This part insulates the lower end of a fan motor's four-tooth core, fixes the stator to the fan's base and holds the winding's two terminals; 500,000 a year, V-0 plastic. Depths are from the core's underside, angles from its first tooth, anticlockwise seen from above. The slots lie between radii of 4.75 and 7.6 mm, the outer one struck for each tooth from a centre 0.4 mm to the anticlockwise side of the tooth's axis, and open outwards through 1.3 mm mouths midway between the teeth. The teeth are 2.8 mm wide, and the coils build up 1.7 mm. A lining from the other end stops 3.3 mm above the underside. A 0.8 mm circuit board has its top at 4.2 and must be held down on its seat. It has 1.5 mm holes at 7.9 mm radius, 13° and 167°, and the base below repeats them from 8.4 to 9.8, where they open into 2.5 mm wells. The terminals are 0.6 mm pins with a 0.9 mm head, at the same radius, −28° and 112°, ending at 6.0. An 18 mm magnet bore turns outside.

Four jobs meet here: lining the slots, guiding the wire, holding the pins and clamping the board. One PA6 V0 moulding does them all, with the pins as inserts.

The winding end is a 0.6 mm plate with 3 mm liners, and a collar and guards that reach 2.3 mm from the core.

Two posts run down to the board's top at 4.2 mm and press it on its seat, 1.9 mm clear of the coils. From each post a 1.3 mm peg goes on through board and base, 5.6 mm long. Its end is melted into a 2.1 mm head, too wide for the 1.5 mm hole, so no screws are needed.

Two shorter posts end at 3.0 mm and grip the pins over 2 mm, heads included. They leave 1.2 mm of bare pin above the board, where the winding's ends are soldered. All four posts are trimmed to the plate's 8.6 mm radius, 0.4 mm from the magnet.

The part in CadQuery (millimetres):

```python
"""Lower insulator: the upper one's mirror image, with two pins moulded into it, and two posts whose pegs pass the board and are staked in the base.

z = 0 is the core's underside, depths run towards -z, and the first tooth lies along +x.
Heights such as STACK_Z, BOARD_TOP and WELL_Z count up from the fan's rear face, 11.8 below the core.
"""

from math import cos, radians, sin, sqrt, tan
import cadquery as cq

HEIGHT = 28
DRAFT = 0.6
SEAT_TOP = 6.8
WELL_Z = 2
POLES = 4
SHEETS, SHEET_T, STACK_Z = 18, 0.35, 11.8
POLE_SHIFT = 0.4
YOKE_R = 4.75
SHOE_R = 7.6
TOOTH_W = 2.8
MOUTH_W = 1.3
LINER, LINER_PLAY, LINER_DEPTH, GUARD_H, PLATE_R = 0.6, 0.03, 3, 1.7, 8.6
POST_R, POST_T, POST_W, PEG_AT, PIN_AT = 7.9, 1.5, 2, (13, 167), (-28, 112)  # angles from the first pole
PEG_D = 1.3
PEG_TAIL = 1.4
STAKE_D = 2.1
STAKE_H = 0.5
PIN_D, PIN_L, PIN_POINT, PIN_HEAD_D, PIN_HEAD_H, PIN_GRIP, SOCKET_Z = 0.6, 5, 0.1, 0.9, 0.3, 2, 8.8
BOARD_T = 0.8
BOARD_Z = SEAT_TOP
SLOPE = tan(radians(DRAFT))
STACK_H = SHEETS * SHEET_T
BOARD_TOP = BOARD_Z + BOARD_T
PIN_Z = SOCKET_Z + PIN_GRIP - PIN_L


def polar(r, angle, z=0):
    return r * cos(radians(angle)), r * sin(radians(angle)), z


def turned(*points):
    """A solid of revolution from its r, z outline."""
    return cq.Workplane("XZ").polyline(points).close().revolve(360, (0, 0, 0), (0, 1, 0))


def peg(length, staked):
    """It hangs from z = 0: pointed as moulded, or melted over at that length."""
    r = PEG_D / 2 - length * SLOPE
    head = [(STAKE_D / 2, -length), (STAKE_D / 2 - 0.1, -length - 0.6 * STAKE_H), (STAKE_D / 4, -length - STAKE_H), (0, -length - STAKE_H)]
    point = [(r - 0.01, 0.4 - length - PEG_TAIL), (r - 0.3, -length - PEG_TAIL), (0, -length - PEG_TAIL)]
    return turned((0, 0), (PEG_D / 2, 0), (r, -length), *(head if staked else point))


def shoes(radius, height):
    """Four quarters of a circle, each shifted sideways."""
    reach = sqrt(2 * radius**2 - POLE_SHIFT**2)
    near, far = (reach - POLE_SHIFT) / sqrt(2), (reach + POLE_SHIFT) / sqrt(2)
    middle = sqrt(radius**2 - POLE_SHIFT**2)
    outline = cq.Workplane("XY").moveTo(*polar(far, -45)[:2])
    for a in (0, 90, 180, 270):
        outline = outline.lineTo(*polar(near, a - 45)[:2]).threePointArc(polar(middle, a)[:2], polar(far, a + 45)[:2])
    return outline.close().extrude(height)


def slots(height, inset=0):
    """The stator's four winding slots and their mouths, inside a lining of that thickness."""
    tooth = TOOTH_W + 2 * inset
    return (
        shoes(SHOE_R - inset, height)
        .cut(cq.Workplane("XY").circle(YOKE_R + inset).extrude(height))
        .cut(cq.Workplane("XY").rect(4 * SHOE_R, tooth).extrude(height))
        .cut(cq.Workplane("XY").rect(tooth, 4 * SHOE_R).extrude(height))
        .edges("|Z")
        .filter(lambda e: min(abs(e.Center().x), abs(e.Center().y)) < TOOTH_W)
        .fillet(max(0.3 - inset, 0.1))
        .union(cq.Workplane("XY").polarArray(SHOE_R, 180 / POLES, 360, POLES).rect(3, MOUTH_W).extrude(height))
    )


def make_upper_insulator():
    """A plate on the stack at z = 0, liners down the slots, and a collar and four guards that keep the coils."""
    wall_h = LINER + GUARD_H
    plate = cq.Workplane("XY").circle(PLATE_R).circle(YOKE_R - 0.05).extrude(LINER)
    guards = shoes(SHOE_R + 0.1, wall_h).cut(shoes(SHOE_R - LINER, wall_h))
    collar = cq.Workplane("XY").circle(YOKE_R + LINER).circle(YOKE_R - 0.05).extrude(wall_h)
    return (
        plate.union(guards)
        .union(collar)
        .union(slots(LINER_DEPTH, LINER_PLAY).translate((0, 0, -LINER_DEPTH)))
        .cut(slots(2 * STACK_H, LINER).translate((0, 0, -STACK_H)))
    )


def make_pin():
    pin = cq.Workplane("XY").circle(PIN_D / 2).extrude(PIN_L).faces("<Z").edges().chamfer(PIN_POINT)
    head = cq.Workplane("XY", origin=(0, 0, PIN_L - PIN_HEAD_H)).circle(PIN_HEAD_D / 2).extrude(PIN_HEAD_H)
    return pin.union(head)


def terminal_pins():
    """Both pins, as they stand in the lower insulator."""
    return [make_pin().translate(polar(POST_R, a, PIN_Z - STACK_Z)) for a in PIN_AT]


staked = True

insulator = make_upper_insulator().mirror("XY")
for angles, end in ((PEG_AT, BOARD_TOP), (PIN_AT, SOCKET_Z)):
    post = (
        cq.Workplane("XY")
        .rect(POST_T, POST_W)
        .extrude(STACK_Z - LINER - end, taper=DRAFT)
        .rotate((0, 0, 0), (1, 0, 0), 180)
        .translate((POST_R, 0, -LINER))
    )
    for a in angles:
        insulator = insulator.union(post.rotate((0, 0, 0), (0, 0, 1), a))
insulator = insulator.intersect(cq.Workplane("XY").circle(PLATE_R).extrude(HEIGHT / 2, both=True))
for pin in terminal_pins():
    insulator = insulator.cut(pin)
for a in PEG_AT:
    insulator = insulator.union(peg(BOARD_TOP - WELL_Z, staked).translate(polar(POST_R, a, BOARD_TOP - STACK_Z)))

result = insulator
```
